Dirty water leaves a floor robot by gravity, from a motor valve down into the dock's tray. This piece leads it there.

Measure in mm from the centre of the valve's outlet socket, at its mouth; x forward, z down.
- Socket: 25 bore, 20 deep, facing forward.
- Upper deck: z 23 to 29, with an opening from x 18 to 75, 30 wide.
- Lower deck: z 258 to 262, with a 30 hole at x 60.
- Cover under it: top at z 314, with a 30 hole at x 60. Nothing may hang out below, as a laser scanner looks out there.
- Tray: z 359, under that hole.

Water with grit and detergent runs through at each docking. 300 a year.

One tube with one bend does it: level out of the valve, then straight down at x 60. There is no joint to leak on the way.

The 25 mm outside diameter fits the socket and passes the lower deck's hole with 2.5 mm to spare all round. With a 1.5 mm wall the bore is 22 mm, and it stays smooth round a bend of 50 mm radius, so grit washes through. That radius also leaves 30 mm of straight tube at the valve: 20 mm to bond into the socket and 10 mm to spare. The bend passes the upper deck inside its opening.

The lower end stops at z 308, 6 mm above the cover. The stream falls through the 30 mm hole and the scanner's view stays free. Stainless 304, passivated, withstands the detergent, and the tube is stiff enough to need no holder besides the socket.

CAD program (CadQuery, mm):

```python
"""Spout. The origin is where the centrelines of its two legs meet, 60 mm forward of the mouth of the valve's socket; x points forward, z up."""

import cadquery as cq

SPOUT = (385, 85)
THICK = 6.35
UPPER_Z = 620
UPPER_TOP = UPPER_Z + THICK
SMALL_PIPE_D = 25
PIPE_WALL = 1.5
PIPE_BEND = 50
DRAIN_H = 23
VALVE_X = 285
SPOUT_PATH = [(VALVE_X + 20 - SPOUT[0], 0, 0), (0, 0, 0), (0, 0, 341 - UPPER_TOP - DRAIN_H)]
d = SMALL_PIPE_D
path = SPOUT_PATH
bend = PIPE_BEND

centre = (
    cq.Workplane("XZ")
    .moveTo(path[0][0], 0)
    .lineTo(-bend, 0)
    .tangentArcPoint((0, -bend), relative=False)
    .lineTo(0, path[2][2])
)

tube = (
    cq.Workplane("YZ", origin=path[0])
    .circle(d / 2)
    .circle(d / 2 - PIPE_WALL)
    .sweep(centre)
)

result = tube
```
